Design the piece that puts a robot arm back in the same place after it has been unbolted.

- The arm's base stands on a steel plate, held by four M16 bolts on a 300 square. The joint face is the datum.
- At two diagonally opposite bolts, 424 apart, both parts are bored 22, concentric with the bolt: 7 deep upward into the base, with a 0.5 chamfer at the mouth, and 7 deep downward into the plate.
- The bolt passes through the middle of the piece and into its thread in the plate below.
- The base is lowered on from above and must find its place by hand.
- Friction under the bolts carries the working load. If they slip in a crash, each piece sees about 7 kN sideways.
- Oil mist; 600 a year.

A ring round the bolt locates the base without any further holes, so I turn a plain bush from C45 and blacken it against rust.

Outside it is 21.98, which leaves 0.02 of play in each bore: close enough to locate, loose enough to go in by hand. With two bushes the base goes on only if the bores' spacings in base and plate agree within 0.04, so each pair must be bored at 424.26 ± 0.02. The bore of 17.5 clears the M16 bolt, so the bolt can't push the base off its place. That leaves a wall of 2.24.

The two bores together are 14 deep. I make the bush 13 long, so that it rests on the plate's shoulder and ends 1 short of the base's. If it filled the depth, it could hold the joint open.

The upper end has a 1 mm chamfer to lead the base on, and the lower end 0.5. In a crash about 4.5 mm of its height bears in the base: 7,000 / (22 × 4.5) = 71 MPa, which C45 takes easily.

CAD program (CadQuery, mm):

```python
"""Locating bush."""

import cadquery as cq

SLIP = 0.02  # play of the ring that slides
LEAD = 0.5  # lead-in chamfer
CLEAR = {3: 3.4, 4: 4.5, 5: 5.5, 6: 6.6, 8: 9, 10: 11, 12: 13.5, 16: 17.5}
BUSH_D, BUSH_DEPTH = 22, 7  # bushes round two of the base's bolts locate the arm on the plate

bush = (
    cq.Workplane("XY", origin=(0, 0, -BUSH_DEPTH))
    .circle((BUSH_D - SLIP) / 2)
    .extrude(2 * BUSH_DEPTH - 1)
    .faces("<Z").edges().chamfer(LEAD)
    .faces(">Z").edges().chamfer(1)
    .faces(">Z").workplane()
    .hole(CLEAR[16])
)

result = bush
```
